- Holds a robot's bumper off the hull; two posts share each bumper, 220 mm apart.
- Hull side: a flat 3 mm steel wall with a 9 mm hole, and an M8 × 16 screw from inside. Two 6 mm ribs are welded across the wall's inside, one above the screw and one below, with 18 mm between them.
- Bumper side: a steel box tube with 2 mm walls and 21 mm of clear height inside. Its outer wall's inner face lies 56.5 mm from the hull. The tube's near wall may be opened for the post.
- The bumper must come off for replacement after a crash.
- Worst load: 3.3 kN on the bumper's end, 110 mm outside one post. That presses this post with 5 kN and pulls the other with 1.7 kN.
- 80 a year, used outdoors.

Strength hardly sizes this piece: 5 kN on a 20 mm bar is 19 MPa at most, beside the screw's thread. The diameter comes from its ends. It nearly fills the tube's 21 mm of height, and leaves about 220 mm² of face round the screw's hole, so the hull's wall sees 23 MPa of pressure. That face is 19 mm across and just spans the 18 mm between the ribs, which keep the thin wall from bending.

I turn it from S235 bar, which welds to the tube. At 56.5 mm long it reaches through the near wall and rests on the far one, so a blow goes straight down the post. A post that stopped at the near wall would leave the tube's thin sides to carry it.

The hull end has an M8 thread 16 mm deep. The screw enters by 13 mm and takes the 1.7 kN pull at 46 MPa. Undoing it frees the bumper with its posts. Both ends have 0.5 mm chamfers.

The model, in FreeCAD:

```python
"""Bumper post."""

import FreeCAD as App
import Part
from FreeCAD import Vector

PITCH = {2.5: 0.45, 3: 0.5, 4: 0.7, 5: 0.8, 6: 1, 8: 1.25, 10: 1.5, 12: 1.75, 16: 2}
TAP_DRILL = {2.5: 2.05, 3: 2.5, 4: 3.3, 5: 4.2, 6: 5, 8: 6.8, 10: 8.5, 12: 10.2, 16: 14}


def tapped(m, depth):
    d = TAP_DRILL[m]
    run_out = 3 * PITCH[m]
    thread = Part.makeCylinder(m / 2, depth)
    drill = Part.makeCylinder(d / 2, depth + run_out)
    tip = Part.makeCone(d / 2, 0, 0.3 * d, Vector(0, 0, depth + run_out))
    return thread.multiFuse([drill, tip]).removeSplitter()


DECK_L = 1290
PLATE = 3
SHEET_PLAY = 0.5  # between the hull's end wall and the deck's edge, which is folded down over it
HULL_X = DECK_L / 2 - PLATE - SHEET_PLAY
BUMPER_X = 675
BUMPER_W = 50
BUMPER_WALL = 2
BUMPER_POST_L = BUMPER_X + BUMPER_W / 2 - BUMPER_WALL - HULL_X  # it bears on the tube's far wall

piece = Part.makeCylinder(10, BUMPER_POST_L)
rims = [e for e in piece.Edges if isinstance(e.Curve, Part.Circle)]
piece = piece.makeChamfer(0.5, rims)
piece = piece.cut(tapped(8, 16))

result = piece
Part.show(result)
```
